Between the end face of a motor's stator core and its nine coils sits this part, which insulates the wire where it crosses the end and keeps each 30-turn coil on its tooth; the winding runs at 105 °C, with peaks of 145 °C, and 20,000 parts are needed a year. With that end face as datum, the core is 24.4 mm across on a 9.94 mm tube, has nine 2 mm wide teeth with shoes starting 11 mm from the axis and slot floors 6.73 mm from it, 1.5 mm slot mouths, three 0.8 mm holes on an 11.8 mm circle in line with teeth, and 0.15 mm slot liners standing 0.35 mm proud. The coils, of 0.43 mm wire in four layers, leave the last layer two turns short at the inner end, and the rotor turns 1.2 mm from the datum inside an 8.5 mm circle, 2.4 mm from there out to 12 mm, 3.0 mm beyond that, and at 25 mm diameter all round.

Heat and thin sections settle the material: PPS with 40% glass stays stiff at 145 °C and fills small ribs. The collar and lips are moulded with 1° of draft; the rest is short enough to leave the mould straight.

The foot, 0.4 mm high, follows the iron's outline and so fits between the proud liners. Above it, spokes 2.3 mm wide cover tooth and liners together, leaving 0.05 mm over the liners' ends. The wire never meets a bare edge. The spokes' top edges are rounded to 0.4 mm, so the wire bends without nicking its enamel.

A nine-sided collar, 2 mm high, stops the coils moving inward; it can be that low because the last layer stops short of it. Nine lips, 2.5 mm high, hold them outward and stay at least 0.4 mm off the rotor. The lips slope away at 30°, and the collar has a shallow channel at each coil.

Three pegs, 0.7 mm thick and 1.2 mm long, locate the plate, with play for moulding scatter.

CAD program (CadQuery, mm):

```python
"""Rear insulator. End plate of the stack: its foot fits between the liners' ends, and a collar and nine lips keep the coils on its spokes."""

import math
import cadquery as cq

TEETH = 9
TOOTH_PITCH = 360 / TEETH
STATOR_D = 24.4  # air gap 0.3
TOOTH_W = 2  # 1.3 T
ROOT_X = 6.8  # a tooth's root and its shoe, from the axis
SHOE_X = 11
SLOT_MOUTH = 1.5
PEG_CIRCLE = 11.8
PEGS, PEG_HOLE_D = 3, 0.8
LAMINATION_T = 0.35
LAMINATIONS = 24  # with the end lamination
STACK_H = LAMINATIONS * LAMINATION_T
LINER_T = 0.15
INSULATOR_D = 24.2
INSULATOR_BORE = 10.6
INSULATOR_T = 0.8
INSULATOR_EDGE = 0.4  # the wire bends over it
REBATE_H = INSULATOR_T - INSULATOR_EDGE  # round each slot, for the liner's end
COLLAR_X = 7  # the collar's flats, from the axis
WALL_H = 2  # the collar
LIP_H, LIP_TOP, LIP_SLOPE = 2.5, 2.6, 30  # the lips fall away on both sides of a flat top
DRAFT = 1
ROOT_FILLET = 0.2
CHANNEL_W, CHANNEL_DEPTH = 2.8, 0.45  # in the collar, one at each coil
PEG_D, PEG_H, PEG_CHAMFER = PEG_HOLE_D - 0.1, 1.2, 0.15  # the play takes up the moulding's shrinkage
COIL_WINDOW = (TOOTH_W + 2 * LINER_T, STACK_H + 2 * INSULATOR_T)


def polar(radius, angle):
    return radius * math.cos(math.radians(angle)), radius * math.sin(math.radians(angle))


PEG_PLACES = [polar(PEG_CIRCLE / 2, 360 * i / PEGS) for i in range(PEGS)]


def across_slot(x, y):
    """A point beside the tooth on +x, seen from the slot's middle line."""
    return polar(math.hypot(x, y), math.degrees(math.atan2(y, x)) - TOOTH_PITCH / 2)


def shoe_tip(x):
    """Half the shoe's width at x, from the tooth's middle line to the slot's mouth."""
    half = math.radians(TOOTH_PITCH / 2)
    return (x * math.sin(half) - SLOT_MOUTH / 2) / math.cos(half)


def slot_outline():
    """The slot on +x: root, corner under the shoe, shoe's tip and mouth, then back along the other side."""
    side = [
        across_slot(ROOT_X, TOOTH_W / 2),
        across_slot(SHOE_X, TOOTH_W / 2),
        across_slot(SHOE_X, shoe_tip(SHOE_X)),
        (STATOR_D / 2 + 1, -SLOT_MOUTH / 2),
    ]
    return side + [(x, -y) for x, y in reversed(side)]


def at_each_tooth(body, start=0):
    """Copies of a body round the axis, one to a tooth pitch."""
    return (
        cq.Workplane("XY")
        .polarArray(0, start, 360, TEETH)
        .eachpoint(lambda loc: body.val().moved(loc), True)
    )


spoke, lip_x = COIL_WINDOW[0], SHOE_X - LINER_T

# Lip, over the tooth's shoe
tip = shoe_tip(lip_x)
mouth_x, mouth_y = polar(
    INSULATOR_D / 2, TOOTH_PITCH / 2 - math.degrees(math.asin(SLOT_MOUTH / INSULATOR_D))
)
shoe = (
    cq.Workplane("XY", origin=(0, 0, REBATE_H))
    .moveTo(lip_x, -tip)
    .lineTo(mouth_x, -mouth_y)
    .threePointArc((INSULATOR_D / 2, 0), (mouth_x, mouth_y))
    .lineTo(lip_x, tip)
    .close()
    .extrude(LIP_H - REBATE_H, taper=DRAFT)
)
lip_base = LIP_TOP + 2 * LIP_H / math.tan(math.radians(LIP_SLOPE))
lip_slopes = (
    cq.Workplane("YZ")
    .polyline([(-lip_base / 2, 0), (lip_base / 2, 0), (LIP_TOP / 2, LIP_H), (-LIP_TOP / 2, LIP_H)])
    .close()
    .extrude(INSULATOR_D)
)

# Spoke, rounded for the wire, with its lip
flat = spoke / 2 - INSULATOR_EDGE
bend_y, bend_z = polar(INSULATOR_EDGE, 45)
tooth = (
    cq.Workplane("YZ", origin=(ROOT_X, 0, 0))
    .moveTo(-spoke / 2, REBATE_H)
    .lineTo(spoke / 2, REBATE_H)
    .threePointArc((flat + bend_y, REBATE_H + bend_z), (flat, INSULATOR_T))
    .lineTo(-flat, INSULATOR_T)
    .threePointArc((-flat - bend_y, REBATE_H + bend_z), (-spoke / 2, REBATE_H))
    .close()
    .extrude(SHOE_X - ROOT_X)
    .union(shoe)
    .edges(cq.selectors.NearestToPointSelector((lip_x, 0, INSULATOR_T)))
    .fillet(ROOT_FILLET)
    .intersect(lip_slopes)
)

channel = (
    cq.Workplane("XY", origin=(COLLAR_X, 0, INSULATOR_T))
    .box(2 * CHANNEL_DEPTH, CHANNEL_W, WALL_H, centered=(True, True, False))
    .edges()
    .fillet(ROOT_FILLET)
)

# Collar, a flat facing each tooth, its bore drafted to widen upwards
collar_corner = COLLAR_X / math.cos(math.radians(TOOTH_PITCH / 2))
bore = (
    cq.Workplane("XY", origin=(0, 0, REBATE_H))
    .circle(INSULATOR_BORE / 2)
    .extrude(WALL_H - REBATE_H, taper=-DRAFT)
)
collar = (
    cq.Workplane("XY", origin=(0, 0, REBATE_H))
    .polyline([polar(collar_corner, TOOTH_PITCH * (i + 0.5)) for i in range(TEETH)])
    .close()
    .extrude(WALL_H - REBATE_H, taper=DRAFT)
    .cut(bore)
)

slot = cq.Workplane("XY").polyline(slot_outline()).close().extrude(REBATE_H)
foot = (
    cq.Workplane("XY")
    .circle(INSULATOR_D / 2)
    .circle(INSULATOR_BORE / 2)
    .extrude(REBATE_H)
    .cut(at_each_tooth(slot, TOOTH_PITCH / 2))
)

pegs = cq.Workplane("XY").pushPoints(PEG_PLACES).circle(PEG_D / 2).extrude(-PEG_H)

insulator = (
    collar.union(at_each_tooth(tooth))
    .cut(at_each_tooth(channel))
    .union(foot)
    .union(pegs)
    .edges("<Z")
    .chamfer(PEG_CHAMFER)
)

result = insulator
```
